- Holds the dirt in a pool robot: water comes up through its floor and leaves through a mesh panel on each broad side. The owner lifts it out by hand.
- Datum: middle of its underside; x through the panels, y along, z up, in mm.
- Bay: 52.5 x 300.6. Ribs of the lid press down at z 152, y ±110. Above the middle, lid parts start at z 177.
- Inlet below: 20 x 170, centred. The cassette must fit either way round.
- Rubber flap over the inlet, with four 3.2 stems at x -15.1, y ±30 and ±80.
- Panels: 294.8 x 146.8 x 8. Five tabs of 16 x 2.6 at the foot, 60 apart; two lugs of 6 at the top, y ±82.
- Two turn buttons, 7 high, hold the lugs. They turn about y ±82 on 3.5 screws.
- At least 1.25 litres and 0.5 kg of wet debris.
- Pool water. 40,000 a year.

Dirt volume and two large windows are what count, so the cassette is a bare frame, 300 x 152 x 52 mm. Between the panels it holds 291 x 143 x 36 mm, or 1.5 litres. PP is light, tough when dropped on a deck, and cheap to mould.

- With the draft, the walls are 4.4 mm thick at mid-depth and 4.0 mm at x ±18. There they step to 2.1 mm, thinning to 1.9 mm at the rim, where the panels lie. That step is the ledge that they seal on.
- The mould parts at mid-depth and draws through both windows. One slide forms the openings in the floor, another the screw holes in the buttons' posts.
- The long top wall would sag under the lifting loop. A 2.8 mm rib under it and two stays, 8 mm wide, carry it down to the floor.
- The loop stands 22 mm high and stays under the lid's parts. Adults' fingers are some 14 to 17 mm thick at the end joint, so its opening is 18 mm high, from z 152 to z 170; one of 13.6 mm would be 0.4 to 3.4 mm too low for them. That leaves a bar 4 mm high, which is 8 mm thick to be as strong as the bar over the lower opening, 6.2 mm high and 3 mm thick (8 x 4² / 6 = 21 mm³, against 3 x 6.2² / 6 = 19 mm³). The loop's legs are only 3 mm thick, because the arms of the open buttons turn in until they touch their feet, 1.5 mm from the middle.
- Inlet, slots and posts are symmetrical, so it drops in either way round.

CAD program (FreeCAD, mm):

```python
"""Cassette. A frame that fits either way round. A rib and two stays carry its top wall, the lifting loop and the clips' posts."""

import math
import FreeCAD as App
import Part
from FreeCAD import Vector

DRAFT = 0.6  # degrees, on every moulded wall
LEAN = math.tan(math.radians(DRAFT))
PILOT = {2.9: 2.3, 3.5: 2.8, 4.2: 3.35}  # holes for thread-forming screws
INLET_W, INLET_L = 20, 170  # under the middle of each cassette
CASSETTE_W = 52
CASSETTE_L = 300
CASSETTE_H = 152
CASSETTE_WALL = 4.3
REBATE_WALL = 2.3
PANEL_T = 8
FRAME_T = 2.6
PANEL_TAB_YS = range(-120, 121, 60)
PANEL_TAB_L = 16
SEAT_X = CASSETTE_W / 2 - PANEL_T  # the ledge on which a panel lies
CLIP_Y = 82
CLIP_H = 7
CLIP_POST_D = 7
LUG_W = 6
FLAP_STEM_X, FLAP_STEM_YS, FLAP_STEM_D = -15.1, (-80, -30, 30, 80), 3.2


def contour(corners, grow=0.0):
    """A closed outline through convex, anticlockwise corners (x, y) or (x, y, radius), moved outward by grow."""
    points = [Vector(c[0], c[1], 0) for c in corners]
    runs = []
    for k, corner in enumerate(corners):
        a = (points[k] - points[k - 1]).normalize()
        b = (points[(k + 1) % len(points)] - points[k]).normalize()
        out = Vector(a.y + b.y, -a.x - b.x, 0)
        tip = points[k] + out * (grow / (1 + a.dot(b)))
        if len(corner) == 2:
            runs.append([tip])
            continue
        turn = a.getAngle(b)
        radius = corner[2] + grow
        reach = radius * math.tan(turn / 2)
        out.normalize()
        runs.append([tip - a * reach, tip - out * (radius / math.cos(turn / 2) - radius), tip + b * reach])
    edges = []
    for k, run in enumerate(runs):
        if len(run) == 3:
            edges.append(Part.Arc(*run).toShape())
        edges.append(Part.LineSegment(run[-1], runs[(k + 1) % len(runs)][0]).toShape())
    return Part.Wire(edges)


def both(half):
    """A symmetric outline from its right half."""
    return list(half) + [(-c[0], *c[1:]) for c in reversed(half) if c[0]]


def rect(w, h, r=0, at=(0, 0)):
    return [(at[0] + i * w / 2, at[1] + j * h / 2, *([r] if r else [])) for i, j in ((1, -1), (1, 1), (-1, 1), (-1, -1))]


def span(x0, x1, y0, y1, r=0):
    return rect(abs(x1 - x0), abs(y1 - y0), r, ((x0 + x1) / 2, (y0 + y1) / 2))


def stepped(plane, corners, *levels):
    """An outline carried through levels (height above the plane, grow)."""
    wires = [contour(corners, g).translated(Vector(0, 0, h)) for h, g in levels]
    return Part.makeLoft(wires, True, True).transformed(plane.toMatrix())


def slab(plane, corners, h0, h1):
    """An outline extruded square from height h0 to h1."""
    face = Part.Face(contour(corners).translated(Vector(0, 0, h0)))
    return face.extrude(Vector(0, 0, h1 - h0)).transformed(plane.toMatrix())


def drafted(plane, corners, h0, h1):
    """An outline extruded from h0, narrowing toward h1 by the draft."""
    return stepped(plane, corners, (h0, 0), (h1, -LEAN * abs(h1 - h0)))


def rod(at, d, h0, h1):
    return Part.makeCylinder(d / 2, h1 - h0, Vector(*at, h0))


def peg(at, d, h0, h1):
    """A boss or a cored hole: d across at h0, narrowing toward h1 by the draft."""
    height = abs(h1 - h0)
    return Part.makeCone(d / 2, d / 2 - LEAN * height, height, Vector(*at, h0), Vector(0, 0, h1 - h0))


TOP = App.Placement()
END = App.Placement(Vector(0, 0, 0), App.Rotation(Vector(1, 1, 1), 120))  # x along Y, y along Z, normal +X


def cassette_outline():
    return span(-CASSETTE_L / 2, CASSETTE_L / 2, 0, CASSETTE_H, 8)


def cassette_openings():
    """The inlet and the holes for the flap's stems, the panels' tabs and the clips' screws, by the way in which they open."""
    slots = [slab(TOP, span(way * (SEAT_X - 0.1), way * (SEAT_X + FRAME_T + 0.1), y - PANEL_TAB_L / 2 - 0.5, y + PANEL_TAB_L / 2 + 0.5), -1, REBATE_WALL + 0.3) for way in (1, -1) for y in PANEL_TAB_YS]
    floor = [drafted(TOP, rect(INLET_W, INLET_L, 4), -1, 5), *[rod((FLAP_STEM_X, y), FLAP_STEM_D, -1, 5) for y in FLAP_STEM_YS]]
    return {"-Z": floor + slots, "+Z": [peg((0, y), PILOT[3.5], CASSETTE_H + CLIP_H + 1, CASSETTE_H - 3) for y in (-CLIP_Y, CLIP_Y)]}


half, top = CASSETTE_W / 2, CASSETTE_H
cassette = drafted(END, cassette_outline(), 0, half)
cassette = cassette.cut(stepped(END, cassette_outline(), (0, -CASSETTE_WALL - 0.1), (SEAT_X, 0.1 - CASSETTE_WALL)))
cassette = cassette.cut(stepped(END, cassette_outline(), (SEAT_X, -REBATE_WALL), (half, 0.1 - REBATE_WALL)))
rib = slab(END, span(2 - CASSETTE_L / 2, CASSETTE_L / 2 - 2, top - 17, top - 3), 0, 1.4)
loop = drafted(END, both([(60, top - 1), (46, top + 22, 8)]), 0, 4).cut(drafted(END, span(-36, 36, top - 0.5, top + 18, 6), 4, 0))
loop = loop.cut(drafted(END, span(-70, 70, top - 5, top + 17), 5, 1.5))  # only the bar is thick: the open clips' hooks turn in beside the legs
stays, notches = [], []
for way in (1, -1):
    stays.append(slab(END, span(way * (INLET_L / 2 + 8), way * (INLET_L / 2 + 16), 2, top - 10), 0, 1.4))
    notches.append(slab(TOP, span(SEAT_X, half + 1, way * CLIP_Y - LUG_W / 2 - 0.6, way * CLIP_Y + LUG_W / 2 + 0.6), top - 3, top + 1))  # notch for a panel's lug
cassette = cassette.fuse([rib, loop, *stays]).removeSplitter().cut(notches)
cassette = cassette.fuse(cassette.mirror(Vector(0, 0, 0), Vector(1, 0, 0))).removeSplitter()
cassette = cassette.fuse([rod((0, y), CLIP_POST_D, top - 1, top + CLIP_H + 0.3) for y in (-CLIP_Y, CLIP_Y)]).removeSplitter()
cassette = cassette.cut([hole for holes in cassette_openings().values() for hole in holes])

result = cassette.removeSplitter()
Part.show(result)
```
